This is the cover over the battery and electronics bay of a small sampling boat. Dealers and users take it off with a hex key.

From the centre of the deck opening, x forward:
- The opening is 242 x 196 mm with 10 mm corners, in a flat ASA deck.
- Threaded M3 inserts wait under the deck at (±110, ±105), (0, ±105) and (±128, 0). The screws are M3 x 20 with 90° sunk heads, 6.7 mm across.
- Round each screw stands a spacer 6 mm across and 2 mm high. A foam seal 14 mm wide runs round the opening and is squeezed to the same 2 mm.
- A push button's flange begins 149 mm forward.
- A hand may lean on the middle with 100 N; the seal must stay closed.
- Full sun, rain and spray. 200 a year.

The cover has to stay flat between screws about 110 mm apart, and under a hand. I rout it from 8 mm ASA sheet, the deck's own plastic, so both grow alike in the sun. Taken as carried all round on the lines of its screws, 210 mm apart, it bends about 0.6 mm under 100 N in the middle (0.0135 x 100 x 210² / 97,000). At 4 mm thick it would bend eight times as far.

Flat sheet needs no forming tool, and all the work is done from the top. The plate is 274 x 228 mm, which laps the opening by 16 mm all round and covers the 14 mm seal. Corners are rounded to 8 mm, and the top edge has a 1 mm chamfer for hands and ropes.

Eight 3.4 mm holes are countersunk to 6.8 mm, so the heads lie flush. The underside is plain: the spacers set the seal's squeeze, however hard someone tightens the screws.

CAD program (build123d, mm):

```python
"""Rear hatch."""

from build123d import *

HATCH_T = 8
HATCH_EDGE = 1
HATCH_L = 274
HATCH_W = 228
HATCH_R = 8
HATCH_HOLES = [(x, y) for x in (-110, 0, 110) for y in (-105, 105)] + [(-128, 0), (128, 0)]
shape = RectangleRounded(HATCH_L, HATCH_W, HATCH_R)
holes = HATCH_HOLES

with BuildPart(mode=Mode.PRIVATE) as lid:
    add(shape)
    extrude(amount=HATCH_T)
    chamfer(lid.faces().sort_by(Axis.Z)[-1].edges(), HATCH_EDGE)
    with Locations(*[(x, y, HATCH_T) for x, y in holes]):
        CounterSinkHole(1.7, 3.4, counter_sink_angle=90)

result = lid.part
```
